A cleaning robot's drive wheel and its last gear share one short axle. All lengths run from the axle's end in the wheel.
- Wheel hub: blind bore of 4.42 mm, from 0 to 9.
- Two oil-filled bronze bushes of 5.0 mm bore, at 9.2 to 12.2 and 18 to 21.
- Gear: 5.42 mm bore, from 21.1 to 26.5. Beyond it there is room up to 30.2, within 4.7 mm of the axis.
- The gear goes on first. The axle then passes through the bushes from the gear's side, and the hub is pressed on last against a support at the other end.
- Wheel load 13 N at 9.7. Side force 7.8 N at the floor, 31 mm from the axis. Torque up to 0.45 N·m at 90 rpm.
- Indoor use, sometimes on wet floors.
- Two per robot, 300,000 a year.

Everything is fitted from one end, so the diameters rise in steps: 4.5 mm in the hub, 4.95 in the bushes, 5.5 in the gear and 6.5 at the head. Such a shape can be cold headed from wire with almost no waste, which suits 300,000 a year. Zinc then protects the steel. The journal is ground to size only after plating, because soft zinc would rub off in the bushes and clog their pores; there the bushes' oil guards the bare steel.

Both press seats are knurled to carry the torque. The head stops the gear and gives the anvil a flat face when the hub is pressed on. It is 1.4 mm high, so the axle ends at 27.9 mm, inside the room given.

The side force bends the axle with 7.8 × 31 = 242 N·mm, far more than the wheel's weight, which acts within a millimetre of the first bush's middle. At the 4.5 mm section this is 27 MPa, with 25 MPa of shear from the torque. Both are low for this steel. The journal has 0.05 mm of play in the bushes.

CAD program (OpenSCAD, mm):

```openscad
// Axle.

$fn = 96;

ROOM_X = 103.3;
GEAR_X = ROOM_X + 0.1;
INNER_LAYER = 5.4;
HUB_X = 82.3;
HUB_SEAT = 9;
AXLE_D = 5;

GEAR_SEAT_D = AXLE_D + 0.5;
HUB_SEAT_D = AXLE_D - 0.5;
AXLE_HEAD_R = 3.25;

// From the hub's end: knurled seat, journal, knurled gear seat and head.
module axle_profile() {
    hub = HUB_SEAT_D / 2;
    journal = AXLE_D / 2 - 0.025;
    seat = GEAR_SEAT_D / 2;
    gear = GEAR_X - HUB_X;
    head = gear + INNER_LAYER;

    polygon([
        [0, 0],
        [hub - 0.3, 0],
        [hub, 0.5],
        [hub, HUB_SEAT],
        [journal, HUB_SEAT + 0.4],
        [journal, gear],
        [seat, gear + 0.5],
        [seat, head],
        [AXLE_HEAD_R, head],
        [AXLE_HEAD_R, head + 1.1],
        [AXLE_HEAD_R - 0.3, head + 1.4],
        [0, head + 1.4]
    ]);
}

module axle() {
    rotate_extrude()
        axle_profile();
}

axle();
```
